Needed: 5,000 piston rods a year for an air cylinder whose long nose guides the rod in two bushes. The datum is the shoulder that the piston rests on.

- The customer's rod eye and an 8 mm lock nut screw onto an M16 x 1.5 external thread. Its shoulder is 101.5 mm out from the datum. The eye wants at least 20 mm of thread.
- A 17 mm spanner must hold the rod just behind that shoulder, where 10 mm stands clear of the nose.
- Between nose and piston the rod runs at 20 f7 through bushes and a lip seal. The seal is passed over the threaded end.
- On the other side of the datum: 9 mm of piston with a 12 mm bore, a 2.5 mm washer and a 10.8 mm M12 nut.
- Pull 4.7 kN, push 5.0 kN, reversing; 98 N across the tip.

Nut and eye need 28 mm of thread. The end is 32 mm long, of which 2.5 mm is relief, so 29.5 mm can be used. The relief is 13.8 mm across, or 150 mm². Full pull gives 31 MPa there, and 98 N at the tip, 32 mm away, adds 12 MPa.

The rod is C45, turned, ground and hard-chromed. Overall it is 157 mm long and only 20 mm thick, so it is supported at both ends while it is turned. A 60° centre hole, 4 mm across, stays in the piston's end for that.

Behind the thread the rod is 19.5 mm for about 8 mm, with flats at 17 mm. Spanner burrs there stay below the surface that the seal runs on, and a short cone leads the seal up. The M12 stub has a fully rounded relief, since its tension rises and falls with every cycle: the pull goes through the nut and the stub, the push through the shoulder.

The model, in FreeCAD:

```python
"""Male rod."""

from math import radians, tan
import FreeCAD as App
import Part
from FreeCAD import Vector

CAP, BARREL = 17, 70
BODY = BARREL + 2 * CAP
BOSS_H = 19
CHAMFER = 0.4
PISTON_HALF = 8.2
WEB = 4.5
STUB_D = 12
STUB_FIT = 0.03
STUB_LENGTH = 23.5
BUFFER_PROUD = 1.8
PISTON_AT = BODY - CAP - BUFFER_PROUD - PISTON_HALF  # retracted
ROD_D, ROD_OUT = 19.94, 10  # 20 f7 with its chrome
MALE_TIP = (19.5, 17, 8)
MALE_D = 16
MALE_LENGTH = 32
MALE_RELIEF = 2.5
SHOULDER_AT = PISTON_AT - WEB
MALE_ROD = SHOULDER_AT + BOSS_H + ROD_OUT
STUB_RELIEF_AT, STUB_RELIEF_R, STUB_ROOT, MALE_ROOT = 2 * WEB + 1, 1.5, 9.4, 13.8
CENTRE_D, CENTRE_ANGLE = 4, 60  # the long rod's centre hole, at the piston's end


def slope(degrees):
    return tan(radians(degrees))


def half_section(corners):
    """The half section (radius, z) of a round piece."""
    points = [Vector(x, 0, z) for x, z in corners]
    return Part.Face(Part.makePolygon(points + points[:1]))


def stub_profile():
    """The rod's inner end, from the piston's shoulder at z = 0: seat and M12 thread."""
    seat, r = (STUB_D - STUB_FIT) / 2, STUB_D / 2
    return [(ROD_D / 2, -CHAMFER), (ROD_D / 2 - CHAMFER, 0), (seat, 0), (seat, STUB_RELIEF_AT), (r, STUB_RELIEF_AT),
            (r, STUB_LENGTH - 1), (r - 1, STUB_LENGTH), (0, STUB_LENGTH)]


def stub_relief():
    """The thread's relief is fully round, since every stroke loads it."""
    return Part.makeTorus(STUB_ROOT / 2 + STUB_RELIEF_R, STUB_RELIEF_R, Vector(0, 0, STUB_RELIEF_AT))


def tip_profile(end, tip):
    """The rod's outer end, turned under size so that a spanner's burrs spare the seal; a cone leads the seal on."""
    r, length = tip[0] / 2, tip[2] + 0.4
    return [(r - 0.6, end), (r, end + 0.6), (r, end + length), (ROD_D / 2, end + length + max(1, 1.2 * (ROD_D / 2 - r)))]


def flats(end, tip):
    return [Part.makeBox(4, ROD_D, tip[2], Vector(x, -ROD_D / 2, end)) for x in (-tip[1] / 2 - 4, tip[1] / 2)]


end, r = -MALE_ROD, MALE_D / 2
tip, root = end - MALE_LENGTH, MALE_ROOT / 2
thread = [(0, tip), (r - 1.2, tip), (r, tip + 1.2), (r, end - MALE_RELIEF), (root, end - MALE_RELIEF), (root, end)]
profile = half_section(thread + tip_profile(end, MALE_TIP) + stub_profile())
rod = profile.revolve(Vector(0, 0, 0), Vector(0, 0, 1), 360)
rod = rod.cut(stub_relief())
for flat in flats(end, MALE_TIP):
    rod = rod.cut(flat)
centre = Part.makeCone(CENTRE_D / 2, 0, CENTRE_D / 2 / slope(CENTRE_ANGLE / 2),
                       Vector(0, 0, STUB_LENGTH), Vector(0, 0, -1))
rod = rod.cut(centre)

result = rod
Part.show(result)
```
